This part roofs a servo's gears (17 mm across, up to z 34 mm) and hangs the unit from its frame; x runs from the case's middle, z from its underside. It closes at z 25.8 on a 40×19.5 mm housing with 1.3 mm dowels at (−5.6, ±8), and takes gear pins (1.2 mm at x −10.1, to z 35.7; 1.5 mm at x −1.1, to z 36.2) whose spacing scatters ±0.11 mm, four 2 mm thread-forming screws at (±17.8, ±7.6), and an 8.6 mm bush at x 10, z 34.8 to 37.8, round a 6 mm shaft and under its arm at z 39.2. The frame meets it at z 26.3 with 4.3 mm open holes on 49.5×10 mm; an output tab 3.4 mm wide and 7 mm long, z 30 to 33.5, must stop 95° either side of +x, the arm pushes with 43 N at z 42.8, and 200,000 a year come from straight-opening moulds.

Two close round seats would bind on pins that scatter by ±0.11 mm. So the 1.2 mm pin gets a round 1.21 mm seat, which places the cover, and the 1.5 mm pin a slot 1.51 mm wide and 1.76 mm long, which stops it turning and takes the gears' side push. The dowel sockets are 1.6 mm, loose enough to guide without fighting the pins.

The ears are 2.5 mm thick. The arm's 43 N acts 16.5 mm above the frame; across the 10 mm hole spacing and two ears that is 35 N per hole. Bending at the ear's root is about 35 × 4.8 / (9.1 × 2.5² / 6) = 18 MPa, modest for moulded glass-filled nylon.

Two lugs hang from the roof to z 31.6 and overlap the tab by nearly 2 mm. A small pad keeps 1 mm of plastic over the taller pin. The stepped boss covers the bush and ends at z 38.65, 0.55 mm under the arm. A recess 0.5 mm deep takes a label.

The part in FreeCAD (millimetres):

```python
"""Top cover."""

import math
import FreeCAD as App
import Part
from FreeCAD import Vector

CASE_L, CASE_W, CORNER_R = 40.4, 19.9, 1.0
LOW_SEAM, TOP_SEAM, LEDGE, ROOF = 5.8, 25.8, 34.6, 37.0
DRAFT = 0.6
SEAM_BREAK = 0.15
WALL = 1.2
TOP_WALL = 1.0
LEAD_IN = 0.3
INSIDE_R = 0.3
SHAFT_CLEARANCE = 0.45
PUSH_FIT = 0.01
PIN_SLOT, DOWEL_PLAY = 0.25, 0.3  # the centre pin's room along its slot in the top cover; a dowel in its socket
SCREW_X, SCREW_Y = 17.8, 7.6
POST_D = 4.2
PILOT_D = 1.6
PILOT_END = 33.2
CORNERS = [(i * SCREW_X, j * SCREW_Y) for i in (-1, 1) for j in (-1, 1)]
SIDE_TOP = 36.5
SIDE_RAMP = (-12.3, -0.9, 15.8, 18.8)  # x where the side walls leave the ledge, level out, fall again and end
SIDE_BLENDS = (12.0, 15.0, 3.0)  # radii at the first three of these bends
HUMP_FOOT, HUMP_TOP = (-16.3, 19.6, 18.3), (-14.1, 17.5, 18.0)  # from x, to x, width
EDGE_R = 0.25
CEILING, LOW_CEILING = 35.6, 33.4
LABEL_BAY, LABEL_DEPTH = (-13.3, -2.5, 16.4), 0.5
GROOVE_X, GROOVE_W, GROOVE_DEPTH = -0.6, 0.8, 0.4
PAD_D, PAD_H = 4.0, 0.4
BOSS_D, BOSS_TOP_D, BOSS_H, BOSS_BLEND = 12.8, 10.9, 1.3, 0.6
BOSS_STEP_D, BOSS_STEP_H = 10.0, 0.35
EAR_SPAN, EAR_Z, EAR_T = 54.4, 26.3, 2.5
EAR_ROOT_W, EAR_TIP_W, EAR_R = 18.2, 17.4, 0.9
EAR_PATTERN, EAR_HOLE, EAR_SLOT = (49.5, 10.0), 4.3, 2.6
EAR_JAW_R, EAR_EDGE_R = 0.3, 0.2
STAGE_1 = (0.3, 11, 49, 0.45, 20, 0.025)
STAGE_4 = (0.6, 10, 27, 0.3, 25, 0.03)
WHEEL_ADDENDUM = 1.0


def centres(stage):
    return stage[0] * (stage[1] + stage[2]) / 2


def wheel_tip_d(stage):
    return stage[0] * (stage[2] + 2 * (WHEEL_ADDENDUM - stage[3]))


X_OUT = CASE_L / 2 - 10.2
X_MID = X_OUT - centres(STAGE_4)
X_MOTOR = X_MID - centres(STAGE_1)
STOP_ANGLE = 95
DECK = 20.0
END_PLAY, WHEEL_GAP = 0.15, 0.7  # with all end play taken up, two wheels stay 0.25 apart
GEAR_1_FACE, GEAR_2_FACE, GEAR_3_FACE, OUT_FACE = 1.2, 1.7, 3.4, 5.3
GEAR_1_Z = DECK + 0.35
GEAR_2_Z = GEAR_1_Z + GEAR_1_FACE + WHEEL_GAP
GEAR_3_Z = OUT_Z = GEAR_2_Z + GEAR_2_FACE + WHEEL_GAP
GEAR_TOP = OUT_Z + OUT_FACE + WHEEL_GAP + GEAR_3_FACE
GEAR_3_H = GEAR_TOP - GEAR_3_Z
GEAR_3_HUB_H = GEAR_3_H - 1.0  # the third gear's top is hollow, and the roof's boss reaches down into it
CENTRE_PIN_D, CENTRE_PIN_L, CENTRE_PIN_Z = 1.5, 20.0, 16.2
TOWER_PIN_D, TOWER_PIN_L, TOWER_PIN_Z = 1.2, 12.0, 23.7
PIN_BOSS_D = 3.2
ROOF_BOSS_D = 2.8
PIN_END_GAP = 0.2
OUT_RELIEF_D = wheel_tip_d(STAGE_4) + 0.6
DOWEL_D = 1.3
DOWEL_Y = 8.0
DOWEL_BOSS_D = 3.0
DOWELS = [((X_MID + X_MOTOR) / 2, side * DOWEL_Y) for side in (-1, 1)]
SHAFT_D = 6.0
TAB_W = 3.4
LUG_T, LUG_R, LUG_Z = 2.4, 4.3, 31.6
BUSH_D, BUSH_H, BUSH_Z = 8.6, 3.0, 34.8


def lean(height, angle=DRAFT):
    """How far a drafted wall moves in over that height."""
    return abs(height) * math.tan(math.radians(angle))


TOP_INSET = lean(TOP_SEAM - LOW_SEAM)


def contour(arcs, z):
    """A closed wire at z: arcs (x, y, radius, from angle, to angle) joined by lines; radius 0 is a sharp corner."""
    pieces = []
    for x, y, r, start, end in arcs:
        angles = [math.radians(a) for a in (start, (start + end) / 2, end)]
        pieces.append([Vector(x + r * math.cos(a), y + r * math.sin(a), z) for a in angles])
    edges = []
    for piece, following in zip(pieces, pieces[1:] + pieces[:1]):
        if piece[0].distanceToPoint(piece[1]) > 1e-6:
            edges.append(Part.Arc(*piece).toShape())
        if piece[2].distanceToPoint(following[0]) > 1e-6:
            edges.append(Part.LineSegment(piece[2], following[0]).toShape())
    return Part.Wire(edges)


def outline(inset=0.0):
    """The plan of the case, set in from its size at the lower seam: from x, to x, width, corner radius."""
    half = CASE_L / 2 - inset
    return -half, half, CASE_W - 2 * inset, max(CORNER_R - inset, 0.6)


def rectangle(z, inset, x0, x1, width, radius=0.0, y=0.0):
    r = max(radius - inset, 0.0)
    x0, x1, half = x0 + inset + r, x1 - inset - r, width / 2 - inset - r
    return contour([(x1, y - half, r, -90, 0), (x1, y + half, r, 0, 90),
                    (x0, y + half, r, 90, 180), (x0, y - half, r, 180, 270)], z)


def drafted(plan, z0, z1, angle=DRAFT):
    """A rectangular plan at z0, drawn up or down to z1 and narrowing on the way."""
    return Part.makeLoft([rectangle(z0, 0.0, *plan), rectangle(z1, lean(z1 - z0, angle), *plan)], True, True)


def turned(profile, places=((0, 0),)):
    """A round feature about an upright axis at each place; the profile is (diameter, z) from one end to the other."""
    solids = []
    for x, y in places:
        points = [(0, profile[0][1])] + [(d / 2, z) for d, z in profile] + [(0, profile[-1][1]), (0, profile[0][1])]
        section = Part.Face(Part.makePolygon([Vector(x + r, y, z) for r, z in points]))
        solids.append(section.revolve(Vector(x, y, 0), Vector(0, 0, 1), 360))
    return solids


def peg(d, z0, z1, places=((0, 0),)):
    """A drafted boss or cored hole: d across at z0, narrowing toward z1."""
    return turned([(d, z0), (d - 2 * lean(z1 - z0), z1)], places)


def seat(d, mouth, floor, places=((0, 0),), tapered=False):
    """A bore with a lead-in at its mouth; one that fits has no draft."""
    step = math.copysign(LEAD_IN, floor - mouth)
    return turned([(d + 2 * LEAD_IN, mouth), (d, mouth + step), (d - 2 * tapered * lean(floor - mouth), floor)], places)


def slotted_seat(width, travel, mouth, floor, x):
    """A seat on the centre line, drawn out along it, with a lead-in at its mouth."""
    def slot(across, z):
        return contour([(x + travel / 2, 0, across / 2, -90, 90), (x - travel / 2, 0, across / 2, 90, 270)], z)

    bore = Part.Face(slot(width, mouth)).extrude(Vector(0, 0, floor - mouth))
    step = math.copysign(LEAD_IN, floor - mouth)
    lead_in = Part.makeLoft([slot(width + 2 * LEAD_IN, mouth), slot(width, mouth + step)], True, True)
    return [bore, lead_in]


def ear_plan(z, inset):
    """The plan of the ear at +x, with its two slotted holes."""
    root, tip = CASE_L / 2 - TOP_INSET - WALL, EAR_SPAN / 2
    slope = (EAR_ROOT_W - EAR_TIP_W) / 2 / (tip - root)
    stretch = math.hypot(1, slope)
    x, y = EAR_PATTERN[0] / 2, EAR_PATTERN[1] / 2
    jaw_y = EAR_SLOT / 2 + EAR_JAW_R
    reach = EAR_HOLE / 2 + EAR_JAW_R
    jaw_x = x + math.sqrt(reach ** 2 - jaw_y ** 2)
    turn = math.degrees(math.asin(jaw_y / reach))
    jaw_r = EAR_JAW_R - inset
    half = [
        (tip - EAR_JAW_R, y - jaw_y, jaw_r, 0, 90),
        (jaw_x, y - jaw_y, jaw_r, 90, 180 - turn),
        (x, y, EAR_HOLE / 2 + inset, -turn, turn - 360),
        (jaw_x, y + jaw_y, jaw_r, 180 + turn, 270),
        (tip - EAR_JAW_R, y + jaw_y, jaw_r, 270, 360),
        (tip - EAR_R, EAR_TIP_W / 2 + EAR_R * (slope - stretch), EAR_R - inset, 0, 90 - math.degrees(math.atan(slope))),
        (root, EAR_ROOT_W / 2 - inset * stretch, 0, 0, 0),
    ]
    return contour(half + [(cx, -cy, r, -end, -start) for cx, cy, r, start, end in reversed(half)], z)


def top_room():
    """The gear chamber, with the posts, pin bosses and stop lugs that hang in it."""
    room = drafted(outline(TOP_INSET + TOP_WALL), TOP_SEAM, LOW_CEILING)
    room = room.makeFillet(INSIDE_R, [e for e in room.Edges if e.CenterOfMass.z > LOW_CEILING - 0.01])
    foot = rectangle(LOW_CEILING, 0.0, HUMP_FOOT[0] + 0.5, HUMP_FOOT[1] - 0.9, HUMP_FOOT[2] - 2 * TOP_WALL)
    crown = rectangle(CEILING, 0.0, HUMP_TOP[0] + 0.4, HUMP_TOP[1] - 0.6, HUMP_TOP[2] - 2 * TOP_WALL)
    room = room.fuse(Part.makeLoft([foot, crown], True, True)).removeSplitter()
    room = room.cut(peg(POST_D + 2 * lean(CEILING - TOP_SEAM), CEILING, TOP_SEAM, CORNERS))
    room = room.cut(peg(DOWEL_BOSS_D + 2 * lean(CEILING - TOP_SEAM), CEILING, TOP_SEAM, DOWELS))
    room = room.fuse(peg(OUT_RELIEF_D, TOP_SEAM, OUT_Z + OUT_FACE + WHEEL_GAP, [(X_OUT, 0)])).removeSplitter()
    room = room.cut(peg(PIN_BOSS_D + PIN_SLOT, CEILING, GEAR_3_Z + GEAR_3_HUB_H + END_PLAY, [(X_MID, 0)]))
    room = room.cut(peg(ROOF_BOSS_D, CEILING, GEAR_TOP + END_PLAY, [(X_MOTOR, 0)]))
    # The output gear's tab meets these lugs 5 degrees past each end of travel
    for side in (-1, 1):
        lug = drafted((LUG_R, CASE_W / 2 + 1, LUG_T, 0.0, side * (TAB_W + LUG_T) / 2), CEILING, LUG_Z)
        lug.rotate(Vector(0, 0, 0), Vector(0, 0, 1), side * STOP_ANGLE)
        lug.translate(Vector(X_OUT, 0, 0))
        room = room.cut(lug)
    return room


boss_top = ROOF + BOSS_H + BOSS_STEP_H

# Walls, their top edge climbing from the ledge at each end
cover = drafted(outline(TOP_INSET), EAR_Z, SIDE_TOP)
ramp = list(zip(SIDE_RAMP, (LEDGE, SIDE_TOP, SIDE_TOP, LEDGE)))
points = [(-CASE_L, EAR_Z), (CASE_L, EAR_Z), (CASE_L, LEDGE)] + ramp[::-1] + [(-CASE_L, LEDGE), (-CASE_L, EAR_Z)]
flank = Part.Face(Part.makePolygon([Vector(x, -CASE_W, z) for x, z in points])).extrude(Vector(0, 2 * CASE_W, 0))
for x, radius in zip(SIDE_RAMP, SIDE_BLENDS):
    bend = [e for e in flank.Edges if abs(e.CenterOfMass.x - x) < 0.01 and abs(e.CenterOfMass.y) < 0.01]
    flank = flank.makeFillet(radius, bend)
cover = cover.common(flank).removeSplitter()
# The rim of the upper faces, without the bends that cross them
rim = [e for e in cover.Edges if e.CenterOfMass.z > LEDGE - 0.01
       and (abs(e.CenterOfMass.y) > 1 or abs(e.CenterOfMass.x) > CASE_L / 2 - 1)]
cover = cover.makeFillet(EDGE_R, rim)
base = Part.Face(rectangle(TOP_SEAM, 0.0, *outline(TOP_INSET))).extrude(Vector(0, 0, EAR_Z - TOP_SEAM))
cover = cover.fuse(base).removeSplitter()
cover = cover.makeChamfer(SEAM_BREAK, [e for e in cover.Edges if e.CenterOfMass.z < TOP_SEAM + 0.01])

# Bevelled hump
hump = Part.makeLoft([rectangle(LEDGE, 0.0, *HUMP_FOOT), rectangle(ROOF, 0.0, *HUMP_TOP)], True, True)
hump = hump.makeFillet(EDGE_R, [e for e in hump.Edges if e.CenterOfMass.z > LEDGE + 0.1])
cover = cover.fuse(hump).removeSplitter()

# Slotted ears
ear = Part.makeLoft([ear_plan(EAR_Z, 0.0), ear_plan(EAR_Z + EAR_T, lean(EAR_T, 1))], True, True)
ear = ear.makeFillet(EAR_EDGE_R, [e for e in ear.Edges if e.CenterOfMass.z > EAR_Z + EAR_T - 0.01
                                  and e.CenterOfMass.x > CASE_L / 2 - TOP_INSET])
cover = cover.fuse([ear, ear.mirror(Vector(0, 0, 0), Vector(1, 0, 0))]).removeSplitter()

# Label bay, cross groove, and the pad over the centre pin
cover = cover.cut(drafted((*LABEL_BAY, 0.3), ROOF, ROOF - LABEL_DEPTH, 5))
groove_z = ROOF - GROOVE_DEPTH
groove = Part.makeCylinder(PAD_D / 2 + GROOVE_W, GROOVE_DEPTH, Vector(X_MID, 0, groove_z))
groove = groove.common(Part.makeBox(PAD_D, 2 * PAD_D, GROOVE_DEPTH, Vector(GROOVE_X, -PAD_D, groove_z)))
groove_l = HUMP_FOOT[2] + 0.2
groove = groove.fuse(Part.makeBox(GROOVE_W, groove_l, GROOVE_DEPTH, Vector(GROOVE_X - GROOVE_W / 2, -groove_l / 2, groove_z)))
cover = cover.cut(groove.removeSplitter())
pad = turned([(PAD_D, ROOF - LABEL_DEPTH), (PAD_D - 0.1, ROOF + PAD_H - EDGE_R), (PAD_D - 0.1 - 2 * EDGE_R, ROOF + PAD_H)], [(X_MID, 0)])
cover = cover.fuse(pad).removeSplitter()

# Stepped boss round the shaft
boss = turned([(BOSS_D, ROOF), (BOSS_TOP_D, ROOF + BOSS_H), (BOSS_STEP_D, ROOF + BOSS_H), (BOSS_STEP_D - 0.2, boss_top)], [(X_OUT, 0)])
cover = cover.fuse(boss).removeSplitter()
boss_foot = [e for e in cover.Edges if e.CenterOfMass.distanceToPoint(Vector(X_OUT, 0, ROOF)) < 0.01]
cover = cover.makeFillet(BOSS_BLEND, boss_foot)
cover = cover.cut(top_room())

# Seats of the bush, the pins and the dowels, and pilot holes for the case screws
cover = cover.cut(seat(BUSH_D + PUSH_FIT, CEILING, BUSH_Z + BUSH_H, [(X_OUT, 0)]))
cover = cover.cut(peg(SHAFT_D + SHAFT_CLEARANCE, BUSH_Z + BUSH_H, boss_top, [(X_OUT, 0)]))
# The tower pin's round seat places the cover; the centre pin's slot clocks it and bears the teeth's side force
cover = cover.cut(slotted_seat(CENTRE_PIN_D + PUSH_FIT, PIN_SLOT, GEAR_3_Z + GEAR_3_HUB_H + END_PLAY, CENTRE_PIN_Z + CENTRE_PIN_L + PIN_END_GAP, X_MID))
cover = cover.cut(seat(TOWER_PIN_D + PUSH_FIT, GEAR_TOP + END_PLAY, TOWER_PIN_Z + TOWER_PIN_L + PIN_END_GAP, [(X_MOTOR, 0)]))
cover = cover.cut(seat(DOWEL_D + DOWEL_PLAY, TOP_SEAM, PILOT_END, DOWELS, tapered=True))
cover = cover.cut(seat(PILOT_D + 0.05, TOP_SEAM, PILOT_END, CORNERS, tapered=True))

result = cover.removeSplitter()
Part.show(result)
```
